In the tail cone of a 3 m drone, a horizontal seat carries the tailplane, and its front end needs a frame to rest in. With heights from the ground, the cone at this station reaches from 198 to 314 mm and is 51 mm in half width, with a 1.2 mm wall and a 24 mm wide seam strip along the keel. The seat is 6 mm thick, with its underside at 234.5 mm and a front tab 32 mm wide. The tailplane pulls it up or down with about 50 N, 63 mm behind the frame. The seat's sides are bonded to the cone for 90 mm behind the frame. One servo lead passes on the centre line at 218 mm, with an 8 x 3 mm plug on its end. Another passes at 275 mm. The frame is bonded in before the shell is closed. We build 200 drones a year.

The outline follows the inside of the cone, so the frame also holds the shell in shape where the tail load enters. It is laser-cut from 4 mm birch plywood, which needs no tool for the outline or the slots.

The seat's tab enters a slot of 32.1 x 6.1 mm. Even if the whole 50 N landed there, the bearing pressure would be 50 / (32 × 4) = 0.4 MPa. The moment of 50 N × 63 mm = 3.2 N m goes into the cone through the seat's bonded sides, not through the tab.

A 16 x 10 mm hole at 218 mm lets the first lead through with its plug on. The second lead uses the main opening, 54 mm wide and 40 mm high with 10 mm corners, which also saves weight. Between that opening and the seat's slot 11.5 mm of wood remains. A 25 mm wide notch clears the seam strip. The top has the same notch but no strip at this station, so the glue must fill a gap there, of 0.6 mm at the rear face and, as the cone widens forward, 1.0 mm at the front face.

The model, in CadQuery:

```python
"""Tail bulkhead, drawn flat: x runs across, y is the height above the ground, and z points forward from the rear face.

The variables y and z are the distance from the nose and the height, here and in the functions for the hull.
"""

import math
import cadquery as cq

HULL_WALL = 1.2
FILM = 0.05
BOND = 0.12  # glue line between a shell and what stiffens it
PLAY = 0.1  # in a glued slot or hole
STRIP_ROOM = 0.45
HULL_STRIP = 24
DRAFT = math.tan(math.radians(2))
THICK_PLY, BLOCK_PLY = 4, 6
HULL = [(0, 0, 240, 240, 240, 2, 2), (20, 25, 215, 239, 263, 2.1, 2), (95, 56, 196, 240, 292, 2.3, 2.1),
        (200, 81, 184, 247, 334, 2.6, 2.2), (300, 93, 178, 257, 361, 2.8, 2.4), (400, 98, 176, 266, 371, 3, 2.8),
        (550, 99, 176, 275, 373, 3, 3), (700, 95, 176, 275, 369, 3, 2.9), (850, 83, 180, 270, 353, 2.9, 2.7),
        (1025, 67, 187, 262, 332, 2.7, 2.5), (1200, 51, 198, 256, 314, 2.5, 2.3), (1380, 32, 217, 256, 296, 2.3, 2.1),
        (1490, 18, 238, 260, 282, 2.1, 2), (1530, 0, 262, 262, 262, 2, 2)]
HULL_LENGTH = HULL[-1][0]
FIN_TOP = 503
TAIL_BULKHEAD_Y = 1198
TAB = 16
STAB_Z = 250
STAB_ROOT_THICK = 19
TAIL_LEAD_Z = 218


def between(a, b, t):
    return a + (b - a) * t


def bisect(xs, x):
    """How many of the rising values xs are not above x."""
    return sum(v <= x for v in xs)


def through(xs, rows, x):
    """The row at x, on curves that pass through the given rows and never overshoot them."""
    def slope(i, j):
        p, q = ((rows[n + 1][j] - rows[n][j]) / (xs[n + 1] - xs[n]) for n in (max(i - 1, 0), min(i, len(xs) - 2)))
        return 2 * p * q / (p + q) if p * q > 0 else 0

    k = min(max(bisect(xs, x) - 1, 0), len(xs) - 2)
    h = xs[k + 1] - xs[k]
    t = (x - xs[k]) / h
    return [(1 + 2 * t) * (1 - t) ** 2 * rows[k][j] + t * (1 - t) ** 2 * h * slope(k, j)
            + t * t * (3 - 2 * t) * rows[k + 1][j] + t * t * (t - 1) * h * slope(k + 1, j) for j in range(len(rows[0]))]


def spaced(points, count):
    """So many points at even steps along a fine outline."""
    run = [0]
    for a, b in zip(points, points[1:]):
        run.append(run[-1] + math.dist(a, b))
    spots = [(min(bisect(run, s := run[-1] * k / (count - 1)), len(run) - 1) - 1, s) for k in range(count)]
    return [tuple(between(u, v, (s - run[i]) / (run[i + 1] - run[i])) for u, v in zip(points[i], points[i + 1])) for i, s in spots]


def oval_plate(half):
    """A plate with a section that is symmetric about x = 0, from its right half, top first."""
    steps = list(range(len(half)))
    return (
        cq.Workplane("XY")
        .spline(half[::-1], parameters=steps)
        .spline([(-x, z) for x, z in half], parameters=steps)
        .close()
        .extrude(THICK_PLY)
    )


def hull_row(y, inset=0):
    """Half width, belly, waist, top and the two fullnesses at y."""
    def turn(v):
        return math.acos(1 - 2 * min(max(v / HULL_LENGTH, 0), 1))

    row, ahead, behind = (through([turn(r[0]) for r in HULL], [r[1:] for r in HULL], turn(v)) for v in (y, y - 0.5, y + 0.5))
    for i, way in ((0, -1), (1, 1), (3, -1)):
        row[i] += way * inset * math.hypot(1, behind[i] - ahead[i])
    return row


def hull_outline(y, inset=0, count=21):
    """Points (x, z) of the right half of the fuselage's section, from the top to the belly."""
    half, belly, waist, top, below, above = hull_row(y, inset)
    fine = []
    for k in range(241):
        turn, (end, power) = math.pi * k / 240, (top, above) if k <= 120 else (belly, below)
        x = half * math.sin(turn) ** (2 / power) if k < 240 else 0
        fine.append((x, waist + (end - waist - math.copysign(DRAFT * x, end - waist)) * abs(math.cos(turn)) ** (2 / power)))
    return spaced(fine, count)


FRAME_TOP_INSET = HULL_WALL + 0.17


def room_plate(y):
    """The section of the fuselage's room, with a notch for a seam strip at the top and at the keel; here only the keel has a strip."""
    strip = cq.Workplane("XY").rect(HULL_STRIP + 1, 2 * FIN_TOP).extrude(THICK_PLY)
    return (
        oval_plate(hull_outline(y, HULL_WALL + BOND))
        .cut(strip)
        .union(oval_plate(hull_outline(y, FRAME_TOP_INSET + STRIP_ROOM)))
    )


STAB_SEAT_Z = STAB_Z - STAB_ROOT_THICK / 2 - FILM - BLOCK_PLY
opening = (54, 252, 292)
slots = [(0, STAB_SEAT_Z + BLOCK_PLY / 2, 2 * TAB + PLAY, BLOCK_PLY + PLAY), (0, TAIL_LEAD_Z, 16, 10)]

width, low, top = opening
plate = room_plate(TAIL_BULKHEAD_Y + THICK_PLY / 2)  # at the smaller of its faces
plate = plate.cut(
    cq.Workplane("XY")
    .center(0, (low + top) / 2)
    .rect(width, top - low)
    .extrude(THICK_PLY)
    .edges("|Z")
    .fillet(min(width, top - low) / 4)
)
for x, z, *size in slots:
    plate = plate.cut(cq.Workplane("XY").center(x, z).rect(*size).extrude(THICK_PLY))

result = plate
```
